The base of a cordless vacuum hand lifter closes the vacuum chamber and carries everything above it. Its outline is 299 x 184 mm, from arcs of 300, 90 and 55 mm radius, and lock pins bear on its rim 26 mm above the work face. From the middle, Y lengthwise, it takes: two housing towers at Y = -100 and 98, with straight sides of 13 and 22 mm and an end radius that narrows from 33 mm at the top to 32 mm at the foot, on 4.2 mm tapping screws at X = ±18, Y = ±88 and ±110; four strap eyes, 20 mm wide, at Y = ±88, whose feet, 3.42 mm thick, lie under the towers; an 8 mm check valve over a 16 x 8 mm filter at Y = -88; a vent valve with a 5 mm stem at Y = 76; an M5 gauge insert at (-53, -55); a battery contact screw at Y = 112; four rubber pads at (±27, ±55); and a ring seal round the edge. Vacuum reaches 80 kPa and the straps lift 170 kg. Make 2,000 a year, for wet sites.

At 80 kPa the air presses on the deck with about 2.6 kN. A flat 3 mm deck spanning 149 mm between the seal's lips would see 148 MPa, too much for glass-filled nylon. So ribs 13 mm deep stand under it on an 18 x 22 mm grid; one rib with its strip of deck sees about 44 MPa.

The grid also places the screw bosses, and its cells grip the rubber pads. A wall inside the skirt forms the seal's groove. Low collars locate the towers, with gaps for the strap eyes.

The air path is moulded in: a filter socket below, a spigot for the check valve above, and a conical vent seat with a slotted guide.

With this many features at 2,000 a year, moulding in PA6-GF30 replaces a great deal of machining. Ribs, bosses and wells all open up or down, with 0.5 to 2° of draft on most walls, so no slides are needed.

CAD program (CadQuery, mm):

```python
"""Lifter base."""

from math import radians, sqrt, tan
import cadquery as cq

RING_GROOVE_D = 13.2
RING_GROOVE = 0.9
LIFTER_L, LIFTER_W = 299, 184
SIDE_R, END_R, CORNER_R = 300, 90, 55
SKIRT_Z, DECK_Z, DECK_T, RIB_Z = 9, 26, 3, 10
ROOF_Z = DECK_Z - DECK_T
GROOVE_IN, GRID_X, GRID_Y, RIB_T = 22.6, 18, 22, 1.6  # underside
TOWER_R = 33
WALL = 2.5
PUMP_TOWER, CELL_TOWER = (-100, 13), (98, 22)  # middle, and length of the straight sides
COLLAR_H, COLLAR_WALL, COLLAR_BLEND = 7, 2.2, 1.6  # round each tower
EYE_T = 3.42
EYE_W = 20
FLOOR_Z = DECK_Z + EYE_T
FOOT_SCREWS = [(x * GRID_X, y * GRID_Y) for y in (-5, -4, 4, 5) for x in (-1, 1)]
EYE_Y = 4 * GRID_Y
PILOT_D = 2.3
GAUGE_AT = (-53, -55)
GAUGE_Z = 28
INSERT_L, INSERT_D = 7, 6  # M5 heat-set insert for the gauge
INLET_Y = -4 * GRID_Y
SPIGOT_D = 11.5
SPIGOT_Z = 35.5
FILTER_D = 16
CHECK_D = 7.8
CHECK_L = 10
RED_Y = 76
VENT_BOSS_Z = 31
POPPET_D = 5
VENT_SEAT_D, VENT_THROAT_D, VENT_SEAT_ANGLE = 9.6, 8, 30  # the cone squeezes the vent valve's O-ring by a fifth


def slope(angle):
    return tan(radians(angle))


def turned(*points, at=(0, 0)):
    """A solid of revolution about Z, from (radius, z) corners."""
    body = cq.Workplane("XZ").polyline(points).close().revolve(360, (0, 0, 0), (0, 1, 0))
    return body.translate((*at, 0))


def post(d, z0, z1, draft=0.0, at=(0, 0)):
    """A round post or hole, d across at z0, that narrows toward z1."""
    return turned((0, z0), (d / 2, z0), (d / 2 - abs(z1 - z0) * slope(draft), z1), (0, z1), at=at)


def spread(body, points):
    """Copies of the body at the points."""
    return cq.Workplane().pushPoints(points).eachpoint(lambda loc: body.val().moved(loc))


def drafted(sketch, z0, z1, draft=0.0):
    """A prism with the sketch's size at z0, that narrows toward z1."""
    body = sketch.extrude(abs(z1 - z0), taper=draft)
    return (body if z1 > z0 else body.mirror("XY")).translate((0, 0, z0))


def panel(w, l, at=(0, 0)):
    return cq.Workplane().center(*at).rect(w, l)


def lifter_corner():
    """The centre of the corner arc that joins the side and end arcs of the lifter's outline."""
    a, b = cq.Vector(LIFTER_W / 2 - SIDE_R, 0), cq.Vector(0, LIFTER_L / 2 - END_R)
    ra, rb, apart, way = SIDE_R - CORNER_R, END_R - CORNER_R, (b - a).Length, (b - a).normalized()
    along = (ra**2 - rb**2 + apart**2) / (2 * apart)
    return a + way * along + cq.Vector(-way.y, way.x) * sqrt(ra**2 - along**2)


CORNER = lifter_corner()


def oval(inset):
    """The lifter's outline, of side, corner and end arcs, drawn in by inset."""
    side, end = cq.Vector(LIFTER_W / 2 - SIDE_R, 0), cq.Vector(0, LIFTER_L / 2 - END_R)
    r = CORNER_R - inset
    a, b = ((CORNER - centre).normalized() * r + CORNER for centre in (side, end))
    x, y = LIFTER_W / 2 - inset, LIFTER_L / 2 - inset
    return (
        cq.Workplane()
        .moveTo(a.x, -a.y)
        .threePointArc((x, 0), (a.x, a.y))
        .radiusArc((b.x, b.y), -r)
        .threePointArc((0, y), (-b.x, b.y))
        .radiusArc((-a.x, a.y), -r)
        .threePointArc((-x, 0), (-a.x, -a.y))
        .radiusArc((-b.x, -b.y), -r)
        .threePointArc((0, -y), (b.x, -b.y))
        .radiusArc((a.x, -a.y), -r)
        .close()
    )


def tower_plan(tower, r):
    return cq.Workplane().center(0, tower[0]).slot2D(tower[1] + 2 * r, 2 * r, 90)


def vent_guide():
    """The vent's conical seat, its throat and the poppet's guide."""
    cone, r = (VENT_SEAT_D - VENT_THROAT_D) / 2 / slope(VENT_SEAT_ANGLE), POPPET_D / 2 + 0.175
    return turned(
        (0, ROOF_Z),
        (VENT_SEAT_D / 2, ROOF_Z),
        (VENT_THROAT_D / 2, ROOF_Z + cone),
        (VENT_THROAT_D / 2, DECK_Z),
        (r, DECK_Z),
        (r - 0.05, VENT_BOSS_Z),
        (0, VENT_BOSS_Z),
        at=(0, RED_Y),
    )


CONTACT_SCREW_Y = 112


def base_wells():
    """What is cored into the base from above."""
    ring = (
        cq.Workplane(origin=(*GAUGE_AT, GAUGE_Z - RING_GROOVE))
        .circle(RING_GROOVE_D / 2)
        .circle(9.8 / 2)
        .extrude(RING_GROOVE)
    )
    return (
        post(INSERT_D - 0.05, GAUGE_Z, GAUGE_Z - INSERT_L - 1, 0.5, GAUGE_AT)
        .union(post(3, GAUGE_Z, RIB_Z + 8, 0.5, GAUGE_AT))
        .union(ring)
        .union(spread(post(3.5, FLOOR_Z, RIB_Z + 2.5, 0.5), FOOT_SCREWS))
        .union(post(PILOT_D + 0.1, DECK_Z, DECK_Z - 8.5, 0.5, (0, CONTACT_SCREW_Y)))
        .union(post(CHECK_D + 0.3, SPIGOT_Z, SPIGOT_Z - CHECK_L, 0.5, (0, INLET_Y)))
    )


grid = cq.Workplane()
for i in range(-2, 3):
    grid = grid.union(drafted(panel(RIB_T + 0.4, LIFTER_L, (i * GRID_X, 0)), ROOF_Z, RIB_Z, 1))
for j in range(-5, 6):
    length = LIFTER_W if abs(j) < 5 else 2 * GRID_X
    grid = grid.union(drafted(panel(length, RIB_T + 0.4, (0, j * GRID_Y)), ROOF_Z, RIB_Z, 1))
grid = grid.cut(
    drafted(panel(2 * GRID_X - 8, GRID_Y - RIB_T - 0.6, (0, 3.5 * GRID_Y)), RIB_Z, ROOF_Z, 1)
)  # room for the vent poppet
grid = grid.intersect(drafted(oval(GROOVE_IN + 1.5), RIB_Z, ROOF_Z))

inner_wall = drafted(oval(GROOVE_IN), ROOF_Z, RIB_Z, 1).cut(drafted(oval(GROOVE_IN + WALL), RIB_Z, ROOF_Z, 1))

collars = cq.Workplane()
for tower in (PUMP_TOWER, CELL_TOWER):
    collars = (
        collars.union(drafted(tower_plan(tower, TOWER_R + COLLAR_WALL), DECK_Z, DECK_Z + COLLAR_H, 2))
        .union(drafted(tower_plan(tower, TOWER_R + COLLAR_WALL + COLLAR_BLEND), DECK_Z, DECK_Z + 2 * COLLAR_BLEND, 35))
        .cut(drafted(tower_plan(tower, TOWER_R - 0.5), DECK_Z + COLLAR_H, DECK_Z, 2))
    )
for y in (-EYE_Y, EYE_Y):
    collars = collars.cut(drafted(panel(LIFTER_W, EYE_W + 0.8, (0, y)), DECK_Z + COLLAR_H, DECK_Z, 2))

base = (
    drafted(oval(0), SKIRT_Z, DECK_Z, 2)
    .faces(">Z")
    .edges()
    .fillet(3)
    .cut(drafted(oval(DECK_T), SKIRT_Z, ROOF_Z, 2))
    .union(inner_wall)
    .union(grid)
    .union(collars)
    .union(spread(post(8.4, ROOF_Z, RIB_Z, 1), FOOT_SCREWS))
    .union(spread(post(8.4, DECK_Z, FLOOR_Z, 2), [(x, y) for x, y in FOOT_SCREWS if abs(y) > EYE_Y]))
    .union(post(6.4, ROOF_Z, DECK_Z - 11, 1, (0, CONTACT_SCREW_Y)))
    .union(post(11, ROOF_Z, RIB_Z + 8, 1, GAUGE_AT))
    .union(post(16, DECK_Z, GAUGE_Z, 2, GAUGE_AT))
)

# filter socket, and the spigot that holds the check valve
socket = turned(
    (0, RIB_Z),
    (FILTER_D / 2 + 0.06, RIB_Z),
    (FILTER_D / 2 - 0.06, ROOF_Z),
    (2.5, ROOF_Z),
    (2.5, DECK_Z),
    (0, DECK_Z),
    at=(0, INLET_Y),
)
base = (
    base.union(post(FILTER_D + 4.4, ROOF_Z, RIB_Z, 1, (0, INLET_Y)))
    .union(post(SPIGOT_D + 0.15, DECK_Z, SPIGOT_Z, 0.5, (0, INLET_Y)))
    .cut(socket)
)

# the vent poppet's guide, slotted for the air
base = (
    base.union(post(VENT_THROAT_D + 4, DECK_Z, VENT_BOSS_Z, 1, (0, RED_Y)))
    .cut(vent_guide())
    .cut(drafted(panel(VENT_THROAT_D + 6, 2.6, (0, RED_Y)), VENT_BOSS_Z, DECK_Z, 1))
)

result = base.cut(base_wells())
```
